A wooden cleat, 30 high, grips the 21 high-voltage leads that rise beside a transformer's core. It is carried by two M8 studs welded to the upright web of a steel core clamp. This part sits on each stud and holds the cleat at its distance while the nut is tightened.

From the web's outer face, along the stud:
- The weld leaves a collar 11 across round the stud's root.
- The clamp's flanges, above and below, end at 48.65. They are 87 apart.
- The cleat's near face must stand at 67.15.
- The leads, 6 thick, pass through the cleat with their middles at 82.15. The nearest one is 40 to the side of a stud.

Clamp and stud are earthed. The leads need 30 mm to any earthed metal. The load is the nut's squeeze. The place is under oil at up to 100 °C. Annual need: 800.

A plain tube under compression is all the job needs; the question is what it is made of. A steel tube 25 across would bring earthed metal to within 28 mm of the nearest lead, and 30 are required. In densified wood it brings no metal nearer; the stud itself is 33 mm away. The spacer is sawn from round rod and drilled through.

Its length of 67.15 sets the cleat's distance. Where the cleat holds them, the leads then stand 30.5 mm outside the ends of the clamp's flanges, so a spacer only 1 mm shorter would miss the clearance.

The bore is 11.2, although the stud is 8. It has to slip over the 11 mm weld collar, or the spacer would stand on the collar instead of the web and tilt.

The outside of 25 stays within the cleat's height of 30, so the whole end face bears: 392 mm² under the nut's squeeze.

The part in build123d (millimetres):

```python
"""Cleat spacer."""

from build123d import *

PACKETS = [(170, 45), (160, 73), (140, 106), (120, 128), (90, 151), (60, 165)]  # strip width, stack over it
STACK = PACKETS[-1][1]
PAD_T = 2
CLAMP_T = 6.35
CLAMP_X = STACK / 2 + PAD_T
CLEAT_X = -173
CLEAT_T = 15
SPACER_D = 25
SPACER_BORE = 11.2
SPACER_L = -CLEAT_X - CLEAT_T - CLAMP_X - CLAMP_T
outer = SPACER_D
bore = SPACER_BORE
height = SPACER_L

with BuildPart() as part:
    with BuildSketch():
        Circle(outer / 2)
        Circle(bore / 2, mode=Mode.SUBTRACT)
    extrude(amount=height)

result = part.part
```
